Three small shafts in a robot's wrist each carry one or more hubs, clamped by one screw in the shaft's end. Something must pass the screw's force to the last hub.

- Shaft 8 mm, ending 0.3 mm inside the hub's face.
- Hub bore 8 mm, opened to 8.6 mm at the mouth on one of them, with a 2 mm keyway.
- M3 cap screw with a 5.5 mm head, tightened to about 3 kN.
- The tightest place is a 12 mm recess in a pulley.
- The shafts turn at up to about 3900 rpm, and the recess turns with its shaft. On one shaft the washer spins behind the end wall of a reducer's slow output, which lies 2.4 mm from the hub's face, and it goes in through that wall's 12 mm hole.
- 900 a year, one for each shaft.

A stock M3 washer is 7 mm across and would drop into the 8 mm bore, so this one is made to suit. It is 11 mm across, which leaves 0.5 mm all round in the 12 mm recess and bears on the hub outside its bore. It also passes through the reducer's 12 mm hole, and at 2 mm thick it stays 0.4 mm clear of the wall.

That ring has about 35 mm² left beside the keyway, so 3 kN presses on it with about 85 MPa. With 2 mm of thickness, shear round the screw's head is 3000 / (π × 5.5 × 2) = 87 MPa. Mild steel carries both.

Bending asks more. From the head's edge to the 8.6 mm mouth the force has a lever of 1.55 mm, which puts 3000 × 1.55 / 2π = 740 N mm on the ring's section, 3.8 mm wide and 2 mm thick. To carry that, the steel must have a yield strength of at least 740 / (3.8 × 2² / 4) = 195 MPa. Cold-drawn free-cutting bar of this size has about 375 MPa or more, so the washer holds, though the edge of its hole may yield a little when the screw is first tightened.

It is turned, drilled and parted from cold-drawn free-cutting bar in one chucking, so hole and rim are concentric. The hole is 3.4 mm. One outer edge has a 0.3 mm chamfer, and the other stays square to keep its full seat on the hub.

The model, in CadQuery:

```python
"""Washer for the ends of the three wrist shafts; its seat on the hub is z = 0."""

import cadquery as cq

CLEAR = {2: 2.4, 3: 3.4, 4: 4.5, 5: 5.5, 6: 6.6, 8: 9, 10: 11, 16: 18}

SHAFT_WASHER_T = 2

result = (
    cq.Workplane("XY")
    .circle(11 / 2)
    .extrude(SHAFT_WASHER_T)
    .faces(">Z")
    .edges()
    .chamfer(0.3)
    .faces("<Z")
    .workplane(origin=(0, 0, 0))
    .hole(CLEAR[3])
)
```
